This is the base of a 2.27 kg fighting robot; everything else stands on it. Two a year. Positions are (x across, y rearward) from the robot's centre, in mm.

- Side walls stand along both edges, outer faces at x ±82.5; the body runs from y -96.5 to 80.
- Weapon foot: 45.9 spigot at (0, -67), 8.6 boss at (46, -67), M3 at (±31.5, -74) and (±27.5, -49). It brings 2,000 N, level.
- 3 mm screws from below: walls (±76.25; -61, 0, 68), drive brackets (±51.5; -27, 52), battery tray (±13; -32.5, 12.5), back (±30, 75.5), chin (±32, -91).
- M4 skids at (±64, 60).
- A key reaches set screws above (±73.05, ±37.5).
- Two motors along y 37.5, x 2.5 to 48.5 each side, need air.
- A bar spins 7 mm below the top face, radius 74 about (0, -67).
- Every gram counts.

The plate must take a heavy level blow, stay light, and leave room for the bar. I rout it from 3 mm phenolic laminate, which has about half the density of aluminium. Its underside is then 4 mm above the bar.

The weapon's spigot sits in a 46 mm hole with 0.05 mm a side, so the blow goes mainly into the hole's edge, and the screws hold the foot against tilting: 2,000 / (45.9 × 3) = 15 MPa. The lock boss has a looser 9 mm hole, so it doesn't fight the spigot for position.

Eighteen screw holes are countersunk from below to 6.9 mm, so their heads lie flush over the bar. The back and chin holes are plain; the chin needs low heads, since the bar passes under them. Four more 3.4 mm holes let the key through.

Under each motor are five slots, 26 × 6 mm at 10 mm pitch, for air. They also save weight.

The model, in build123d:

```python
"""Floor plate."""

from build123d import *

SIDES = (1, -1)  # left, right
FLIP = Rot(180, 0, 0)
CLEAR_M3 = 3.4
CLEAR_M4 = 4.5
SINK_M3 = 6.9
BAY = 70  # half the width between the side walls
WALL_T = 12.5
WALL_OUT = BAY + WALL_T
FLOOR_T = 3
FLOOR_FRONT = -96.5
SHEET_CORNER = 1.5
HEEL_Y = 80
CRANK_Y = 37.5
WALL_SCREW_Y = (-61, 0, 68)
CHIN_SCREWS = [(x, -91) for x in (-32, 32)]
BRACKET_X = 48.5
BRACKET_T = 6
BRACKET_SCREW_X = BRACKET_X + BRACKET_T / 2
FOOT_SCREW_Y = (-27, 52)
PULLEY_X = 56.6
PULLEY_L = 20.2
PULLEY_HUB = (14, 7.5)
KEY_X = PULLEY_X + PULLEY_L - PULLEY_HUB[1] / 2
WEAPON_Y = -67
SPIGOT_HOLE = 46
HOUSING_FEET = [(31.5, -7), (27.5, 18)]
POSTS = [(31.5, 9), (21, 26)]
HOUSING_SCREWS, STANDOFFS = ([(s * x, y) for x, y in places for s in SIDES] for places in (HOUSING_FEET, POSTS))
LOCK_AT = (46, 0)
LOCK_WAY = 9
BACK_FOOT = 10
BACK_SCREWS = [(x, HEEL_Y - BACK_FOOT / 2 + 0.5) for x in (-30, 30)]
VENT, VENT_X, VENTS = (26, 6), 25, (10, 5)  # under each gear motor: length and width, middle, pitch and number
SKIDS = [(64 * s, 60) for s in SIDES]
BATTERY_Y = -10
TRAY_PITCH = (26, 45)
FOOT_SCREWS = [(s * BRACKET_SCREW_X, y) for s in SIDES for y in FOOT_SCREW_Y]
WALL_SCREWS = [(s * (BAY + WALL_T / 2), y) for s in SIDES for y in WALL_SCREW_Y]
TRAY_SCREWS = [(s * TRAY_PITCH[0] / 2, BATTERY_Y + k * TRAY_PITCH[1] / 2) for s in SIDES for k in SIDES]
WEAPON_SCREWS = [(x, WEAPON_Y + y) for x, y in HOUSING_SCREWS]
FLOOR_PLAIN = BACK_SCREWS + CHIN_SCREWS + [(s * KEY_X, k * CRANK_Y) for s in SIDES for k in SIDES]
FLOOR_SUNK = WEAPON_SCREWS + FOOT_SCREWS + WALL_SCREWS + TRAY_SCREWS  # flush, over the bar

with BuildPart() as floor:
    with BuildSketch():
        with Locations((0, (FLOOR_FRONT + HEEL_Y) / 2)):
            RectangleRounded(2 * WALL_OUT, HEEL_Y - FLOOR_FRONT, SHEET_CORNER)
        with Locations((0, WEAPON_Y)):
            Circle(SPIGOT_HOLE / 2, mode=Mode.SUBTRACT)
            with Locations(LOCK_AT):
                Circle(LOCK_WAY / 2, mode=Mode.SUBTRACT)
        with Locations(*[(s * VENT_X, CRANK_Y) for s in SIDES]), GridLocations(VENTS[0], 1, VENTS[1], 1):  # air to the gear motors
            SlotOverall(*VENT, 90, mode=Mode.SUBTRACT)
    extrude(amount=FLOOR_T)
    with Locations(*FLOOR_PLAIN):
        Hole(CLEAR_M3 / 2)
    with Locations(*SKIDS):
        Hole(CLEAR_M4 / 2)
    with Locations(*[Pos(x, y) * FLIP for x, y in FLOOR_SUNK]):
        CounterSinkHole(CLEAR_M3 / 2, SINK_M3 / 2, counter_sink_angle=90)

result = floor.part
```
